Two identical side walls hold the steel plates that split and cool the arc in a breaker's neutral pole. Please design the wall.

The pocket in the housing is 15.1 mm long and 15.7 mm high. The plates are 0.8 mm thick and lie flat, one above another. Each has a tab on either side, 8 mm long and standing out 1 mm; it begins 3 mm from the plates' rear edge, which is level with the pocket's rear. An arc runner passes below the stack and an arc horn above it.

The arc should be broken into ten parts, counting those to the runner and to the horn. The plates must not touch or rattle, and stack and walls are handled as one unit before they go in. The wall sees a hot arc for a few milliseconds, and has to insulate. We use 60,000 a year.

Ten parts of arc need nine plates: eight gaps between them, one below and one above. The height then settles the pitch. At 1.6 mm, nine plates of 0.8 mm take 13.6 mm and leave 0.8 mm of air between neighbours.

The wall is a flat plate, 15 mm long, 15.6 mm high and 1 mm thick, so the tabs end flush with its outside. One millimetre of material remains below the lowest slot and above the highest.

Nine slots hold the tabs. They are as high as the plates are thick, but 0.09 mm shorter than the tabs, so each plate is pressed in and the stack holds together without rivets or glue. The webs between the slots are 0.8 mm high.

It is moulded flat in flame-retardant PA6-GF30, since the wall must insulate right beside the arc. The slots go straight through, and the mould simply opens and shuts. How the surface stands repeated arcs has to be tested.

The part in build123d (millimetres):

```python
"""Neutral chute cheek. X runs forward, with the plates' rear edge at -20; Y runs up, with the wall's foot at 2.7; Z runs through the wall from its middle."""

from math import radians, sin, tan
from build123d import *

CRUSH = 0.09  # by which a pin or tab is larger than its moulded hole
CHUTE_V = (-20, -3.2)
CHUTE_BASE = 2.7
CHEEK_END = -5
PLATE_T, PLATE_PITCH, PLATE_FIRST, PLATE_TAB, CHEEK_T = 0.8, 1.6, 3.7, (-17, -9), 1
PLATES = {-1: 12, 1: 9}  # of the line pole and of the neutral: some 380 and 290 V of arc against the mains' peak of 325


def wider(span, by):
    return span[0] - by, span[1] + by


def bent_line(corners, close=False):
    """Lines through (point, radius) corners, each corner rounded by its own radius."""
    points, stops = [Vector(p) for p, _ in corners], []
    for k, (point, (_, radius)) in enumerate(zip(points, corners)):
        if radius:
            back, on = (points[k - 1] - point).normalized(), (points[(k + 1) % len(points)] - point).normalized()
            half = radians(back.get_angle(on)) / 2
            crown = point + (back + on).normalized() * (radius / sin(half) - radius)
            stops.append([point + back * (radius / tan(half)), crown, point + on * (radius / tan(half))])
        else:
            stops.append([point])
    with BuildLine() as line:
        for stop, following in zip(stops, stops[1:] + stops[:close]):
            if len(stop) == 3:
                ThreePointArc(*stop)
            if (following[0] - stop[-1]).length > 1e-6:
                Line(stop[-1], following[0])
    return line.wire()


def outline(*corners):
    """A polygon; a third number rounds that corner."""
    edge = bent_line([(c[:2], c[2] if len(c) > 2 else 0) for c in corners], close=True)
    with BuildSketch() as sketch:
        make_face(edge.edges())
    return sketch.sketch


def rect(x0, x1, y0, y1, radius=0):
    return outline((x0, y0, radius), (x1, y0, radius), (x1, y1, radius), (x0, y1, radius))


def pad(sketches, start, end, draft=0, plane=Plane.XY, mode=Mode.ADD):
    """Extrudes sketches from one level of a plane to another; with draft they narrow on the way."""
    level = plane.offset(start)
    way = level.z_dir * (1 if end > start else -1)
    faces = [level * face for sketch in (sketches if isinstance(sketches, list) else [sketches]) for face in sketch.faces()]
    faces = [face if face.normal_at().dot(way) > 0 else -face for face in faces]
    if draft:
        add([tapered(face, way * abs(end - start), draft) for face in faces], mode=mode)
    else:
        extrude(faces, amount=abs(end - start), dir=way, mode=mode)


def tapered(face, way, angle):
    with BuildPart() as prism:
        extrude(face, amount=way.length, dir=way.normalized())
        walls = [f for f in prism.faces() if abs(f.normal_at().dot(way.normalized())) < 0.5]
        draft(walls, Plane(face.center(), z_dir=way), angle)
    return prism.solid()


def pocket(sketches, start, end, draft=0, plane=Plane.XY):
    pad(sketches, start, end, draft, plane, Mode.SUBTRACT)


PLATE_LEVELS = {side: [PLATE_FIRST + k * PLATE_PITCH for k in range(count)] for side, count in PLATES.items()}
CHUTE_TOP = {side: levels[-1] + PLATE_T + PLATE_FIRST - CHUTE_BASE for side, levels in PLATE_LEVELS.items()}
side = 1

with BuildPart() as piece:
    pad(rect(CHUTE_V[0], CHEEK_END, CHUTE_BASE, CHUTE_TOP[side]), -CHEEK_T / 2, CHEEK_T / 2)
    pocket([rect(*wider(PLATE_TAB, -CRUSH / 2), h, h + PLATE_T) for h in PLATE_LEVELS[side]], -CHEEK_T, CHEEK_T)

result = piece.part
```
